- Closes the bottom of a welded hydraulic oil tank that holds 22 L, 400 mm deep inside.
- Datum: the corner where the outside faces of the tank's two straight walls meet, with u along one wall and v along the other. All walls are 3 mm sheet and end in one level plane.
- The straight walls run to u = 353 and v = 277.
- The outer wall's middle line runs from the v wall through (50, 272), (248, 170) and (347, 39) to the u wall.
- A drain boss of 35 mm diameter, for an M18 plug, is welded underneath at (100, 205). The tank must empty fully.
- Everything stays within 450 mm of the point (−40, −150), the centre of a round cover.
- Must be oil-tight. 40 a year.

The oil is no real load: 22 L weigh roughly 190 N, and even 400 mm of depth gives only about 3.5 kPa. Tight welding decides the sheet, so I match the 3 mm walls and use S235, which welds easily.

The outline follows the walls from outside and stands 4 to 5 mm proud of them, except at the straight walls' two free ends, where it is flush. That lip takes a fillet weld from outside the tank, where it can be seen and repaired. At the two flush ends the weld must run on across the 3 mm seam between wall and floor, or oil creeps out under the wall. The three corners on the curved side lie 437 mm from the cover's centre, 13 mm inside the limit.

For the drain I cut a 20 mm hole, wider than the M18 thread. The boss sits below the floor, so oil runs down to it and no rim holds any back. One laser-cut blank does it, with no bends.

The model, in CadQuery:

```python
"""Tank floor.

The origin is the round cover's centre, level with the floor's underside, and Z points up: X = u + 40, Y = -150 - v.
DRAIN_AT is measured in the whole machine, where that centre lies at X = NOSE_X.
"""

from math import cos, radians, sin
import cadquery as cq

SHEET_T = 3
NOSE_X = 1785
TANK_X = 40
TANK_Y = -150
TANK_R = 431
TANK_ANGLES = (12, 42, 64)
DRAIN_AT = (1925, -355)
DRAIN_D = 18


def polar(r, angle):
    return r * cos(radians(angle)), r * sin(radians(angle))


def tank_line(r, x, y):
    """The corners of the tank's outer side, from the v wall at x to the u wall at y."""
    corners = [polar(r, a - 90) for a in TANK_ANGLES]
    return [(x, corners[0][1]), *corners, (corners[-1][0], y)]


corner = (TANK_X - 5, TANK_Y + 5)
floor = (
    cq.Workplane("XY")
    .polyline([corner, *tank_line(TANK_R + 6, *corner)])
    .close()
    .extrude(SHEET_T)
    .edges("|Z and (not <X) and (not >Y)")
    .fillet(5.5)
    .faces(">Z")
    .workplane(origin=(0, 0, SHEET_T))
    .pushPoints([(DRAIN_AT[0] - NOSE_X, DRAIN_AT[1])])
    .hole(DRAIN_D + 2)
)

result = floor
```
